For the two anticlockwise rotors of a 126 g toy quadcopter we need a propeller, 200,000 a year. Seen from above it turns anticlockwise, and it must lift 0.31 N at 4,200 rpm for about 4.6 mN·m. Rotor axes are 162 mm apart across the craft. When the arms fold, two axes come within 38 mm of each other, one straight behind the other, and all propellers are then laid parallel at 35 degrees to the cross axis, at one height.

Heights are from the ground. The driving spigot has a shoulder at z 30.3 and is 4.4 mm round above it. From z 36 to its top at z 41 it is 4.2 mm with flats 3.2 mm apart. A 1.7 mm screw with a 3.2 mm head enters it from above. A motor cap reaches z 30 beside the axis, and the body's roof z 32. Blades will strike furniture and sometimes fingers.

Low power for this lift means a large, slow disc. I take 135 mm, which leaves 27 mm between neighbouring discs. Polypropylene bends when it hits something and springs back, and hub and both blades come out of the mould as one piece.

The blade is widest, nearly 23 mm, at about a third of its radius and narrows to 10 near the tip. Its angle falls from 23 degrees there to 9 near the tip, since the tip moves faster. Thickness goes from 1.5 mm at the root to 0.8, and edges are 0.7 mm with rounded tips, to be kinder to fingers.

No blade reaches more than 13.6 mm from its centreline. Folded, the centrelines lie 38 × cos 35° = 31 mm apart, so two blades still pass.

The lowest edge stays above z 36, clear of cap and roof. The hub reaches down to the spigot's shoulder and hides the joint. Inside, its flats have 0.06 mm of play per side, and the screw's head sits in a recess below the top.

CAD program (CadQuery, mm):

```python
"""Propeller B. Turns anticlockwise, seen from above."""

import math
import cadquery as cq

WALL = 1.0
RIB_DRAFT = math.tan(math.radians(0.6))
CLEAR_D = 1.9
LEAD_IN = 0.3
SPIGOT_D = 4.2
SPIGOT_FLATS = 3.2
FLATS_Z = 36
COLLAR_TOP = 41
PROP_D, HUB_D, HUB_Z, HUB_TOP, HUB_RECESS_D = 135, 6.8, 30.3, 47, 4.5
HUB_HEAD, HUB_HEAD_Z = [(7.9, 0, 2.4), (2, 4.1, 5), (-2, 4.1, 5), (-7.9, 0, 2.4), (-2, -4.1, 5), (2, -4.1, 5)], (43, 45.7)
BLADE_EDGE, BLADE_TIP_R = 0.7, 3.2
BLADE = [
    (2, 3.6, 45.3, -3.6, 43.7, 1.5), (8, 6.2, 45.9, -7.3, 41.7, 1.3), (14, 8.1, 46.2, -11.1, 39.6, 1.2), (20, 9.1, 46.2, -13.6, 37.0, 1.1),
    (26, 8.9, 46.1, -13.2, 36.7, 1.0), (32, 8.4, 45.9, -11.8, 37.7, 1.0), (38, 7.8, 45.8, -10.3, 38.9, 0.9), (44, 7.2, 45.6, -9.0, 40.0, 0.9),
    (50, 6.6, 45.5, -7.8, 41.0, 0.9), (56, 6.0, 45.4, -6.7, 41.9, 0.8), (62, 5.5, 45.3, -5.7, 42.8, 0.8), (68, 5.0, 45.2, -4.8, 43.6, 0.8),
]


def outline(corners, z=0.0, inset=0.0):
    """The closed outline through corners (x, y, radius), anticlockwise, moved inward by inset."""
    ends = []
    for k, (x, y, radius) in enumerate(corners):
        here = cq.Vector(x, y, z)
        before, after = (cq.Vector(*corners[(k + step) % len(corners)][:2], z) for step in (-1, 1))
        a, b = (here - before).normalized(), (after - here).normalized()
        turn = a.getAngle(b)
        inward = (b - a).normalized()
        here += inward * (inset / math.cos(turn / 2))
        r = radius - inset
        reach, bulge = r * math.tan(turn / 2), r / math.cos(turn / 2) - r
        ends.append((here - a * reach, here + inward * bulge, here + b * reach))
    edges = []
    for (start, middle, end), following in zip(ends, ends[1:] + ends[:1]):
        edges.append(cq.Edge.makeThreePointArc(start, middle, end))
        edges.append(cq.Edge.makeLine(end, following[0]))
    return cq.Wire.assembleEdges(edges)


def turned(*profile):
    """A solid of revolution about z through (radius, z), closed on the axis."""
    points = [(0, profile[0][1]), *profile, (0, profile[-1][1])]
    return cq.Workplane("XZ").polyline(points).close().revolve(360, (0, 0, 0), (0, 1, 0))


def boss(d, root, tip):
    """A boss or bore that has this diameter at its tip and grows toward its root."""
    return turned((d / 2 + RIB_DRAFT * abs(tip - root), root), (d / 2, tip))


def flatted(d, flats, z0, z1):
    """The seat for the driving spigot's upper end: round with two flats, narrowing upward."""
    tip = flats / 2
    root = tip + RIB_DRAFT * (z1 - z0)
    between = (
        cq.Workplane("YZ")
        .polyline([(-root, z0), (root, z0), (tip, z1), (-tip, z1)])
        .close()
        .extrude(d, both=True)
    )
    return boss(d, z0, z1).intersect(between)


def blade_line(row, lift=0.0, edge=0.0):
    """The four poles (y, z) of a blade's camber line, or of a face that lies lift off it and edge at its ends."""
    _, y0, z0, y1, z1, _ = row
    inner = (lift - edge / 4) / 0.75
    return [
        (y0, z0 + edge),
        (y0 + (y1 - y0) * 0.3, z0 + (z1 - z0) * 0.05 + inner),
        (y0 + (y1 - y0) * 0.68, z0 + (z1 - z0) * 0.5 + inner),
        (y1, z1 + edge),
    ]


def blade():
    sections = []
    for row in BLADE:
        steep = math.hypot(1, (row[2] - row[4]) / (row[1] - row[3]))
        top, under = (blade_line(row, side * row[5] / 2 * steep, side * BLADE_EDGE / 2 * steep) for side in (1, -1))
        sections.append(
            cq.Workplane("YZ", origin=(row[0], 0, 0))
            .bezier(top)
            .lineTo(*under[3])
            .bezier(under[::-1])
            .close()
            .val()
        )
    tip, half = PROP_D / 2, BLADE[-1][1]
    plan = [(0, -20), (tip - 8, -20), (tip - 3.5, -half - 1), (tip, -half + 1.6), (tip, half - 1.6), (tip - 3.5, half + 1), (tip - 8, 20), (0, 20)]
    trim = (
        cq.Workplane("XY", origin=(0, 0, 30))
        .polyline(plan)
        .close()
        .extrude(20)
        .edges("|Z")
        .edges(">X")
        .fillet(BLADE_TIP_R)
    )
    return cq.Workplane(obj=cq.Solid.makeLoft(sections)).intersect(trim)


low, high = HUB_HEAD_Z
head = cq.Solid.makeLoft([outline(HUB_HEAD, z, inset) for z, inset in ((low, 0), (high, 0), (HUB_TOP, 0.8))], True)
one_blade = blade()
propeller = (
    cq.Workplane(obj=head)
    .union(boss(HUB_D - 0.2, low, HUB_Z))
    .union(one_blade)
    .union(one_blade.rotate((0, 0, 0), (0, 0, 1), 180))
)

play = 0.06
propeller = (
    propeller
    .cut(turned((SPIGOT_D / 2 + 0.35, HUB_Z), (SPIGOT_D / 2 + play + 0.11, HUB_Z + LEAD_IN), (SPIGOT_D / 2 + play + 0.05, FLATS_Z + 0.2)))
    .cut(flatted(SPIGOT_D + 2 * play, SPIGOT_FLATS + 2 * play, FLATS_Z + 0.2, COLLAR_TOP))
    .cut(boss(HUB_RECESS_D - 0.1, HUB_TOP, COLLAR_TOP + WALL))
    .cut(cq.Workplane("XY", origin=(0, 0, COLLAR_TOP)).circle(CLEAR_D / 2).extrude(WALL))
)

result = propeller
```
